In a portable gas heater, a butane cartridge lies under a burner whose plate glows at 850 °C. This part keeps the burner's heat off the cartridge and the rear door. Datum: x from the heater's middle, y forward, z up from the table, in mm.

Requirements:
- Cartridge: 68 across, axis along x at y 28, z 62. To come out to the rear, it is first lifted 5.5 over the lip of its rest.
- Burner box: nothing of it lies below z 111 behind y 68, or below z 145 behind y 24. It reaches x ±78. A metal strip and a gas pipe pass upward ahead of y 72.
- Side panels: inner faces at x ±126.8, with 3.4 clearance holes for 2.9 tapping screws at y 36 and 56, z 108.
- The door's spring catch, 14 wide, centred on x −63.5, comes from the rear. It needs a downward-facing edge at y 14, z 122, to snap behind, and free room for 8 mm below that edge. It pulls rearward with up to 6 N.
- The door's upper edge is at z 134.5; cover it from the burner.
- Yearly need: 60,000.

The shield has to block heat in two directions, so its section is a step. A flat plate at z 102 leaves 6 mm of air over the cartridge, 0.5 more than its lift. A rear wall at y 14 rises to z 145, past the door's upper edge, and a front lip drops to z 93.

I use 0.6 mm galvanised steel from a progressive die. It needs no paint, which would suffer this close to the burner.

The plate is 249 wide and stops 2.3 mm short of each side panel. Only two upturned ears, 32 long, reach the panels, so little metal touches them. Each ear has two drawn collars, which give the tapping screws 1.3 mm of thread instead of 0.6.

The rear wall also serves as the door's latch. A window of 18 x 9 has its top edge at z 122 and leaves the 14 mm catch 2 mm on each side.

The part in CadQuery (millimetres):

```python
"""Heat shield."""

import cadquery as cq

SIDE_T = 0.7
HALF = 127.5  # half the heater's width, over its side panels
COLLAR_HOLE, COLLAR_H = 2.3, 0.7  # collars drawn in thin sheet give the screws a whole turn of thread
CATCH_X = -63.5
LATCH_Z = 122
LATCH_WINDOW = (18, 9)
TRAY_T = 0.6
TRAY_R = 0.6
SHIELD_Z, SHIELD_REAR, SHIELD_FRONT, SHIELD_TOP, SHIELD_LOW = 102, 14, 68, 145, 93
SHIELD_SCREWS_Y, SHIELD_SCREW_Z = (36, 56), 108


def bend(sheet, inside, outside):
    """Rounds the bends of a folded sheet, given the middles of their inside and outside edges."""
    for points, radius in ((inside, TRAY_R), (outside, TRAY_R + TRAY_T)):
        for point in points:
            sheet = sheet.edges(cq.selectors.NearestToPointSelector(point)).fillet(radius)
    return sheet


h = TRAY_T / 2
end = HALF - SIDE_T - h
bottom, top = SHIELD_Z, SHIELD_Z + TRAY_T  # faces of the level web

# rear wall, web and front lip
shield = (
    cq.Workplane("YZ")
    .polyline([
        (SHIELD_REAR - h, SHIELD_TOP),
        (SHIELD_REAR - h, bottom),
        (SHIELD_FRONT - h, bottom),
        (SHIELD_FRONT - h, SHIELD_LOW),
        (SHIELD_FRONT + h, SHIELD_LOW),
        (SHIELD_FRONT + h, top),
        (SHIELD_REAR + h, top),
        (SHIELD_REAR + h, SHIELD_TOP),
    ])
    .close()
    .extrude(HALF - 3, both=True)
)
shield = bend(
    shield,
    inside=[(0, SHIELD_REAR + h, top), (0, SHIELD_FRONT - h, bottom)],
    outside=[(0, SHIELD_REAR - h, bottom), (0, SHIELD_FRONT + h, top)],
)

# screw tabs at both ends
tab_y = SHIELD_SCREWS_Y[0] - 6
tab_width = SHIELD_SCREWS_Y[1] - SHIELD_SCREWS_Y[0] + 12
tab_top = SHIELD_SCREW_Z + 5
tabs = (
    cq.Workplane("XZ", origin=(0, tab_y, 0))
    .polyline([
        (-end - h, tab_top),
        (-end - h, bottom),
        (end + h, bottom),
        (end + h, tab_top),
        (end - h, tab_top),
        (end - h, top),
        (-end + h, top),
        (-end + h, tab_top),
    ])
    .close()
    .extrude(-tab_width)
)
tab_middle = tab_y + tab_width / 2
tabs = bend(
    tabs,
    inside=[(s * (end - h), tab_middle, top) for s in (-1, 1)],
    outside=[(s * (end + h), tab_middle, bottom) for s in (-1, 1)],
)
shield = shield.union(tabs)

# latch window
window = (
    cq.Workplane("XZ", origin=(0, SHIELD_REAR, 0))
    .center(CATCH_X, LATCH_Z - LATCH_WINDOW[1] / 2)
    .rect(*LATCH_WINDOW)
    .extrude(TRAY_T, both=True)
    .edges("|Y")
    .fillet(1)
)
shield = shield.cut(window)

# screw holes with an extruded collar, pointing inward
screws = [(y, SHIELD_SCREW_Z) for y in SHIELD_SCREWS_Y]
for s in (-1, 1):
    plane = cq.Workplane("YZ", origin=(s * end, 0, 0))
    collars = plane.pushPoints(screws).circle((COLLAR_HOLE + TRAY_T) / 2).extrude(-s * (h + COLLAR_H))
    holes = plane.pushPoints(screws).circle(COLLAR_HOLE / 2).extrude(2.5, both=True)
    shield = shield.union(collars).cut(holes)

result = shield
```
